Background: a battery is lifted out through a 456 × 320 mm opening in the 1.5 mm steel cover of an outdoor carrier. A screwed lid closes the opening on a foam gasket. This piece surrounds the opening, stiffens its edge and gives the gasket its seat.

From the opening's centre and the cover's top face:
- The opening's corners have a 10 mm radius and must stay clear.
- Six round bosses, 12 mm in diameter, stand on the cover at 0 and ±198 mm across, ±173 mm lengthwise. They are welded to this piece.
- The lid's underside seats 12 mm above the cover. Inside its rim it measures 522 × 396 mm, and the rim ends 2 mm above the cover.
- The gasket foam is 12 mm thick when free and should be squeezed by about a third.
- Standing water must not reach the gasket.
- Yearly need: 60.

A third off 12 mm of foam leaves 8 mm. The lid sits 12 mm up, so the ring is 4 mm thick. That also lifts the gasket above water lying on the cover, and the lid's rim reaches 2 mm below the ring's top, which shields the foam from spray.

The ring measures 506 × 380 mm outside, 8 mm clear of the lid's rim on every side, and follows the opening inside. Its land is 25 mm wide at the sides and 30 mm at front and rear, where the bosses pass through. Their 12.2 mm holes locate them for welding.

S235 welds readily to the steel cover. The ring is laser-cut flat in one piece, with no corner joints to leak.

CAD program (build123d, mm):

```python
"""Hatch ring."""

from build123d import *

WELD_GAP = 0.2  # a cut hole over the boss that is welded in it
HATCH_R = 10
OPENING_W, OPENING_L = 456, 320
RING_W, RING_L, RING_T = 506, 380, 4
HATCH_BOSS = 12
HATCH_SCREWS = [(x, y) for y in (-173, 173) for x in (-198, 0, 198)]


def hatch_outline(hole):
    with BuildSketch() as ring:
        RectangleRounded(RING_W, RING_L, HATCH_R)
        RectangleRounded(OPENING_W, OPENING_L, HATCH_R, mode=Mode.SUBTRACT)
        with Locations(*HATCH_SCREWS):
            Circle(hole / 2, mode=Mode.SUBTRACT)
    return ring.sketch


with BuildPart() as ring:
    extrude(hatch_outline(HATCH_BOSS + WELD_GAP), RING_T)

result = ring.part
```
